The driver's seat of a toy truck also steadies the cab. It sits on the deck, glued to the cab's rear wall, between two side walls 80 mm apart. From the rear wall and the deck, the steering wheel's nearest point is 51 mm forward and 50 mm up, and the right-hand doorway starts 39 mm forward; keep the doorway clear.

Each side wall is 6 mm thick and gets a 1.2 mm panel pin, 15 mm long, driven into the seat 22 mm forward and 22 mm up. The pins hold the walls in place while their glue sets, and afterwards back it up when the truck, up to 46 N with cargo, is picked up by the cab. The edge in front should feel smooth. 250 are needed a year.

I make the seat a solid beech block, which gives both pins enough wood and can be cut from strip. It measures 32 x 32 mm in section, which stops 7 mm short of the doorway and well below the steering wheel.

Its length is 79.6 mm. The 0.4 mm of room keeps it from holding the walls apart if sizes vary a little.

Each pin passes 6 mm of wall and has 9 mm left for the seat. The pilot holes are 1 mm wide, so the 1.2 mm pin grips, and 10 mm deep, so its point does not bottom.

The block is cross-cut from planed strip that already has its four long edges rounded to 3 mm. That leaves only the two pilots, drilled in a jig, and the paint, which keeps off the rear face so that the glue grips bare wood.

The model, in FreeCAD:

```python
"""Seat."""

import FreeCAD as App
import Part
from FreeCAD import Vector

FIT = 0.4
CHASSIS_W = 80
CAB_T = 6
SEAT_L, SEAT_W, SEAT_H, SEAT_R = 32, CHASSIS_W - FIT, 32, 3
PIN_L = 15
PIN_PILOT_D = 1
PIN_PILOT_DEPTH = PIN_L - CAB_T + 1
SEAT_PIN = (22, 22)

seat = Part.makeBox(SEAT_L, SEAT_W, SEAT_H, Vector(0, -SEAT_W / 2, 0))
long_edges = [e for e in seat.Edges if abs(e.tangentAt(e.FirstParameter).y) > 0.99]
seat = seat.makeFillet(SEAT_R, long_edges)

pilots = [
    Part.makeCylinder(
        PIN_PILOT_D / 2,
        PIN_PILOT_DEPTH,
        Vector(SEAT_PIN[0], side * SEAT_W / 2, SEAT_PIN[1]),
        Vector(0, -side, 0),
    )
    for side in (-1, 1)
]

result = seat.cut(pilots)
Part.show(result)
```
